A racing quadcopter carries its battery and action camera on this deck, held by a strap 20 mm wide and 1 mm thick whose place the pilot shifts to balance the aircraft. From the centre of the underside, x to the tail, four posts with M3 threads stand at (±50, ±12.5); a nose camera pivots at x −43.7, 11.7 mm below, and its lens, 14 mm wide as far as 15.7 mm ahead of the pivot, must swing to 45 degrees up; a 10 mm capacitor at x 58 stands 0.7 mm above the underside. A video unit lies 2 mm below between x 14 and 43, and propeller tips pass 18.5 mm from the centre line. The load is 24 N downward, and 2,000 low-cost plates are wanted yearly.

Sag matters more than strength here, since only 2 mm is free below and the strap can take 1 mm of it. I rout the plate from 2 mm FR4, which is cheap and does not screen an antenna. I estimate 0.6 mm of sag under 24 N, to be tested with a strapped pack.

It is 31.5 mm wide, which leaves nearly 3 mm to the propeller tips on each side. Eight cross slots of 20.5 x 2 mm, at a pitch of 8.3 mm, take the strap and let the pilot move the pack in steps.

At 45 degrees the lens rim rises (15.7 + 7) × 0.707 = 16 mm above the pivot, well past the underside. A notch 18 mm wide, open at the nose and running back to x −35.3, lets it through with 2 mm on each side.

The tail edge is scooped to x 51 at the middle. A straight edge at x 53.3, as far as the rounded corners reach, would run into the capacitor, whose front is at x 53.

The model, in build123d:

```python
"""Top plate."""

import math
from build123d import *

TOP_T = 2
POST_X = 50
POST_Y = 12.5
M3_CLEAR = 3.2
TOP_HALF_W, TOP_END, TOP_R = 15.75, 53.4, 3.2
NOTCH_X, NOTCH_HALF_W, NOTCH_R = -35.3, 9, 4
TOP_TAIL, TOP_SCOOP, TOP_SCOOP_R = 54.3, 49.8, 30
SLOT_N, SLOT_PITCH, SLOT_MID, SLOT_L, SLOT_W = 8, 8.3, 4.4, 20.5, 2
QUADRANTS = [(1, 1), (-1, 1), (1, -1), (-1, -1)]


def rounded_outline(corners):
    """A face inside corners (x, y, radius), each rounded by its own radius."""
    arcs = []
    for before, (x, y, r), after in zip(corners[-1:] + corners, corners, corners[1:] + corners):
        p = Vector(x, y)
        u, v = (Vector(*before[:2]) - p).normalized(), (Vector(*after[:2]) - p).normalized()
        half = math.acos(u.dot(v)) / 2
        reach = r / math.tan(half)
        arcs.append((p + u * reach, p + (u + v).normalized() * (r / math.sin(half) - r), p + v * reach))
    with BuildSketch() as outline:
        with BuildLine():
            for (a, m, b), following in zip(arcs, arcs[1:] + arcs):
                if (a - b).length > 1e-6:
                    ThreePointArc(a, m, b)
                Line(b, following[0])
        make_face()
    face = outline.sketch.face()
    return face if face.normal_at().Z > 0 else -face


def both_sides(half):
    """Corners of a right half, from the centre line to the centre line, and their mirror images."""
    return half + [(x, -y, r) for x, y, r in reversed(half) if y]


POSTS = [(sx * POST_X, sy * POST_Y) for sx, sy in QUADRANTS]

corners = [(TOP_SCOOP, 0, TOP_SCOOP_R), (TOP_TAIL, TOP_HALF_W, TOP_R), (-TOP_END, TOP_HALF_W, TOP_R), (-TOP_END, NOTCH_HALF_W, TOP_R), (NOTCH_X, NOTCH_HALF_W, NOTCH_R)]
with BuildPart() as plate:
    extrude(rounded_outline(both_sides(corners)), amount=TOP_T)
    with BuildSketch():
        with Locations((SLOT_MID, 0)):
            with GridLocations(SLOT_PITCH, 0, SLOT_N, 1):
                SlotOverall(SLOT_L, SLOT_W, rotation=90)
    extrude(amount=TOP_T, mode=Mode.SUBTRACT)
    with Locations(*POSTS):
        Hole(M3_CLEAR / 2)

result = plate.part
```
